- Covers a kitchen scale's dial against dust, flour and splashes, and must stay clear to read through.
- Datum: the dial's rim, a flat ring from 78 to 80 mm radius, on which the lens lies.
- Bezel: a snap-on ring with an inside radius of 80.2 mm. Its lip presses on the lens's front at 75.5 mm radius, 1.5 mm above the datum. Outside 78 mm radius its inner corner rounds down with a 2.2 mm radius, centred 11.9 mm above the dial's base, where the rim is 12 mm above that base.
- A stick-on disc, 38 mm across, goes on the centre of the front.
- Knocks from pans and spoons; wiped with a damp cloth.
- 50,000 needed yearly.

Knocks rule out anything brittle, so I mould the lens in clear polycarbonate, as a flat disc of even 1.5 mm thickness. That brings its front up to the bezel's lip.

It is 79.8 mm in radius. It rests on the inner 1.8 mm of the dial's ring and has 0.4 mm of room inside the bezel. The front edge carries a 1 mm radius, because a square corner would foul the bezel's rounded inside before the lip could press.

The gate needs a place where its stub won't show or jam. A flat on the rim, 79 mm from the centre, gives it one under the bezel. A 0.5 mm stub there reaches only 79.5 mm, short of the bezel's 80.2 mm, and the lens still has 1 mm of seat.

The model, in CadQuery:

```python
"""Lens."""

import cadquery as cq

DIAL_R = 80
LENS_T, LENS_R, LENS_EDGE = 1.5, DIAL_R - 0.2, 1  # thickness and rim
GATE_FLAT = 79  # from the lens's centre: a flat on its rim keeps the gate's stub clear of the bezel

lens = (
    cq.Workplane("XY")
    .circle(LENS_R)
    .extrude(LENS_T)
    .faces(">Z")
    .edges()
    .fillet(LENS_EDGE)
)
flat = (
    cq.Workplane("XZ")
    .workplane(offset=GATE_FLAT)
    .rect(2 * LENS_R, 4 * LENS_T)
    .extrude(LENS_R)
)

result = lens.cut(flat)
```
